This wheel leads a rubber track over kerbs and stair nosings. It has no spring behind it, so it takes every blow: up to 16 kN radially, by estimate.

All widths are from the wheel's mid-plane. It turns on two sealed bearings 6205 (25 × 52 × 15), whose outer faces lie 30 mm to each side. Two rubber tyres, 17 mm wide with a 114 mm bore, are bonded on; their outer faces lie at 35 mm. The track's inner face runs at 65 mm radius. Its guide horns stand 8 to 16 mm off the mid-plane on both sides and reach 20 mm in towards the axle.

Expect water, mud and grit. Mass counts, as the robot is carried up stairs by its own motors. Yearly need: 120.

Two rims must carry the tyres while the horns pass between them. I turn the wheel in one piece from 6061-T6 bar; at 120 a year a casting pattern isn't worth its cost, and the bearing seats need turning anyway.

Each rim is a disc 17 mm thick. It stands over 12 of the bearing's 15 mm, so a blow goes almost straight into the bearing instead of bending the hub. The gap between the rims is 36 mm, which leaves the horns 2 mm on each side. The hub there is 60 mm across, 15 mm clear of their tips.

The bearing seats are bored 0.02 mm under size for a press fit, against shoulders of 46 mm bore. The bearings sit 5 mm inside the wheel's faces. Six 18 mm holes through both rims save 0.14 kg. The wheel is anodised, with the seats masked.

The part in FreeCAD (millimetres):

```python
"""Ramp wheel."""

import math
import FreeCAD as App
import Part
from FreeCAD import Vector

RIM_D = 114
WHEEL_W = 70
RIM_W = 17
WHEEL_HUB = 60
WHEEL_SEAT = 30  # from the wheel's middle to the outer face of each bearing
GRIP = 0.02
BEARINGS = {"708": (8, 22, 7), "6201": (12, 32, 10), "6204": (20, 47, 14), "6205": (25, 52, 15), "6805": (25, 37, 7), "6207": (35, 72, 17), "6010": (50, 80, 16)}


def polar(radius, angle, z=0):
    return Vector(radius * math.cos(math.radians(angle)), radius * math.sin(math.radians(angle)), z)


def ring_of(pcd, count, start=0, z=0):
    return [polar(pcd / 2, start + 360 * k / count, z) for k in range(count)]


def steps(start, outside, inside=(), edge=0.5):
    """Half section of a turned piece. outside and inside: (diameter, up to z) from start on. Its corners are chamfered by edge."""
    def side(run):
        levels = [start] + [z for _, z in run]
        return [Vector(d / 2, 0, z) for (d, _), low, high in zip(run, levels, levels[1:]) for z in (low, high)]

    corners, points = side(outside) + side(inside or [(0, outside[-1][1])])[::-1], []
    for k, here in enumerate(corners):
        back, on = corners[k - 1] - here, corners[(k + 1) % len(corners)] - here
        if edge and here.x > 0 and on.cross(back).y < 0 and min(back.Length, on.Length) > 2.1 * edge:
            points += [here + back.normalize() * edge, here + on.normalize() * edge]
        else:
            points.append(here)
    return Part.Face(Part.makePolygon(points + points[:1]))


def drilled(shape, places, d, depth):
    """A plain hole down from each of the places."""
    return shape.cut([Part.makeCylinder(d / 2, depth + 0.6, p - Vector(0, 0, depth)) for p in places])


number = "6205"

half, (_, seat, width) = WHEEL_W / 2, BEARINGS[number]
section = steps(-half, [(RIM_D, RIM_W - half), (WHEEL_HUB, half - RIM_W), (RIM_D, half)],
                [(seat - GRIP, width - WHEEL_SEAT), (seat - 6, WHEEL_SEAT - width), (seat - GRIP, half)])
wheel = section.revolve(Vector(0, 0, 0), Vector(0, 0, 1), 360)
wheel = drilled(wheel, ring_of(86, 6, 30, half), 18, WHEEL_W)

result = wheel
Part.show(result)
```
